This seal closes the seam between the two shells of a hand-held water meter against 1 m of water (0.1 bar) at -5 to 50 °C, and must seal again after the case has been opened for repair; 5,000 a year are needed. Its groove in the front shell, open downward at assembly, is 1.7 mm wide and 3.1 deep; a tongue on the rear shell, 1.3 wide and 1 high, enters it until the shells' rims meet, drawn by six screws up to 87 mm apart. From the case's centre, the groove runs 2.15 inside an outline through (±31, 90.1), (±46.5, 81.5), (±46.5, 21), (±38.5, 0) and (±38.5, -86), with corner radii 10.5, 10.5, 12, 12 and 10.5 and ends bowed to y = 92.1 and -92.5; beyond y = 80 the seam climbs 9 mm over x = -9 to 2 and drops again over 19 to 30.

Six screws up to 87 mm apart have to press an unbroken line of contact without bowing the shells apart between them, so the ring is soft: silicone of 30 Shore A, compression moulded.

The section is 1.1 mm wide and 2.7 high. With the tongue home, 3.1 - 1 = 2.1 is left, a squeeze of 0.6 / 2.7 = 22%, and the meeting rims stop it there. Rubber keeps its volume: 1.1 x 2.7 / 2.1 = 1.4 mm wide when pressed, which still fits the 1.7 groove.

The ring is moulded with the 9 mm climb in it. A flat ring would have to stretch over the ramps and would thin there.

Round nibs, 1.9 across and 0.8 high, stand about every 20 mm. They are 0.1 a side wider than the groove, so they centre the ring and hold it while the groove faces down. They go on round the end with the climb, where they rise and slope with the seam: by 9 mm on its crest. Without them there, at least 100 mm of the ring hangs between two nibs. It weighs 3.3e-5 N/mm; with E about 1 MPa and I = 1.1 x 2.7³ / 12 = 1.8 mm⁴, even a straight length sags 3.3e-5 x 100⁴ / (384 x 1 x 1.8) = 5 mm, out of the 3.1 deep groove, and the closing rims can pinch it. With them, no more than 24 mm hangs free, even over a ramp, and the same sum gives 0.02 mm.

The model, in build123d:

```python
"""Case gasket. Soft silicone, 30 Shore A, drawn free; its nibs centre it in the groove and keep it there"""

from functools import cache
from build123d import *

UP = (Align.CENTER, Align.CENTER, Align.MIN)
DOWN = (Align.CENTER, Align.CENTER, Align.MAX)
HALF_LENGTH, HEAD, GRIP, HOOD = 92.5, 46.5, 38.5, 31
HOOD_Y, SHOULDER_Y, WAIST_TOP, WAIST_END, HEEL_Y = 90.5, 81.5, 21, 0, -86
CORNER_R = 10.5
WAIST_R = 12
HOOD_PROUD = 0.4
FACE_Z = 34.2
SEAM_Z = 17
GROOVE = (1.3, 3)
GASKET = (1.6, 2.7)
GROOVE_DEPTH, TONGUE_H, GASKET_H, GASKET_NIBS = 3.1, 1, 2.7, 24
HUMP_Z, HUMP_HALF, HUMP_RAMP, HUMP_Y = 26, 8.5, 11, 80  # the seam's climb: height and half width of its crest, run of each ramp, and the y beyond which it lies
SOCKET_X = 10.5  # middle of the climb


@cache
def outline(inset=0, short=0):
    """The case in plan at its seam, or a line so far inside it; short draws the heel in."""
    side = [(HOOD, HOOD_Y - HOOD_PROUD), (HEAD, SHOULDER_Y), (HEAD, WAIST_TOP), (GRIP, WAIST_END), (GRIP, HEEL_Y + short)]
    with BuildSketch() as plan:
        with BuildLine():
            for s in (-1, 1):
                Polyline([(s * x, y) for x, y in side])
            for (x, y), middle in ((side[0], HALF_LENGTH - HOOD_PROUD), (side[-1], short - HALF_LENGTH)):
                ThreePointArc((-x, y), (0, middle), (x, y))
        make_face()
        for (_, y), radius in zip(side, (CORNER_R, CORNER_R, WAIST_R, WAIST_R, CORNER_R)):
            fillet(plan.vertices().filter_by_position(Axis.Y, y - 0.01, y + 0.01), radius)
        if inset:
            offset(amount=-inset)
    return plan.sketch if plan.face().normal_at().Z > 0 else Sketch([-plan.face()])


@cache
def under_seam(lift=0):
    """All that lies under the seam between the shells, raised by lift."""
    with BuildPart() as solid:
        with Locations((0, 0, SEAM_Z + lift)):
            Box(200, 300, 60, align=DOWN)
        with BuildSketch(Plane.XZ.offset(-HUMP_Y)):
            with Locations((SOCKET_X, lift)):
                Polygon((-HUMP_HALF - HUMP_RAMP, SEAM_Z), (HUMP_HALF + HUMP_RAMP, SEAM_Z), (HUMP_HALF, HUMP_Z), (-HUMP_HALF, HUMP_Z), align=None)
        extrude(amount=-70)
    return solid.part


def seam_band(insets, low, high):
    """A loop that follows the seam, between two insets and two heights over it."""
    with BuildPart() as band:
        with BuildSketch():
            add(outline(insets[0]))
            add(outline(insets[1]), mode=Mode.SUBTRACT)
        extrude(amount=FACE_Z)
        add(under_seam(high), mode=Mode.INTERSECT)
        add(under_seam(low), mode=Mode.SUBTRACT)
    return band.part


free, line = (GASKET_H - GROOVE_DEPTH + TONGUE_H) / 2, outline(sum(GASKET) / 2).wire()
nib_z = (GROOVE_DEPTH + TONGUE_H) / 2  # over the seam
with BuildPart() as nibs:  # cut along the seam, so that they climb with it
    with Locations(*[line @ (k / GASKET_NIBS) for k in range(GASKET_NIBS)]):
        Cylinder((GROOVE[1] - GROOVE[0]) / 2 + 0.1, FACE_Z, align=UP)
    add(under_seam(nib_z + 0.8), mode=Mode.INTERSECT)
    add(under_seam(nib_z), mode=Mode.SUBTRACT)
with BuildPart() as gasket:
    add(seam_band(GASKET, TONGUE_H - free, GROOVE_DEPTH + free))
    add(nibs.part)

result = gasket.part
```
